In a wheel hub, a crossed roller bearing sits on the end of a fixed spindle. I need the piece that holds its inner ring there. Measure from the bearing's front face, on the wheel axis.

- Inner ring: 120 bore, 134.8 outside. The outer ring turns.
- The spindle's end, 100 inside, lies 0.3 behind that face. It has twelve M5 threads on a 110 circle, the first at 15°.
- The hub turns round your piece: 131 bore, with a floor 6.5 ahead of the face.
- Planet gears, 77.8 across their outside, are pushed through the middle afterwards.
- The wheel tilts the bearing with 330 N m and pulls it with 1.05 kN along the axis.

It runs in grease, inside a sealed hub. We need 80 a year.

The ring has to press on the bearing's inner ring and touch nothing that turns. An outside of 128 laps 4 mm over the inner ring and leaves 1.5 mm to the hub. A bore of 80 lets the planets through. Of the 6.5 mm of depth I use 5, which leaves 1.5 mm to the hub's floor.

The ring bridges the 0.3 mm step, so the screws load the bearing before the spindle's end. They also bend the ring a little, and there is little room to make it thicker, so I choose 7075-T6. At the worst screw, the bearing pushes the ring's edge with 4 × 330 / (12 × 0.124) + 1,050 / 12 = 1.0 kN. The ring levers on the spindle's bore, so the screw sees 1.0 × 12 / 5 = 2.4 kN, which an M5 takes.

It is a flat ring, laser-cut from plate. The twelve holes are then drilled and countersunk, which keeps the screw heads flush and out of the hub's way.

CAD program (CadQuery, mm):

```python
"""Clamp ring."""

import math
import cadquery as cq

CLEARANCE = {3: 3.4, 4: 4.5, 5: 5.5, 6: 6.6, 8: 9, 10: 11, 12: 13.5}


def sin(degrees):
    return math.sin(math.radians(degrees))


def cos(degrees):
    return math.cos(math.radians(degrees))


def circle(d, count, start=0):
    """Evenly spaced spots on a pitch circle."""
    return [(d / 2 * cos(start + 360 * k / count), d / 2 * sin(start + 360 * k / count)) for k in range(count)]


CLAMP_D, CLAMP_BORE, CLAMP_T, CLAMP_SCREWS = 128, 80, 5, circle(110, 12, 15)


def make_clamp_ring():
    size = 5
    return (
        cq.Workplane("XY")
        .circle(CLAMP_D / 2)
        .circle(CLAMP_BORE / 2)
        .extrude(CLAMP_T)
        .faces(">Z")
        .workplane(origin=(0, 0, CLAMP_T))
        .pushPoints(CLAMP_SCREWS)
        .cskHole(CLEARANCE[size], 2.24 * size + 0.1, 90)
    )


result = make_clamp_ring()
```
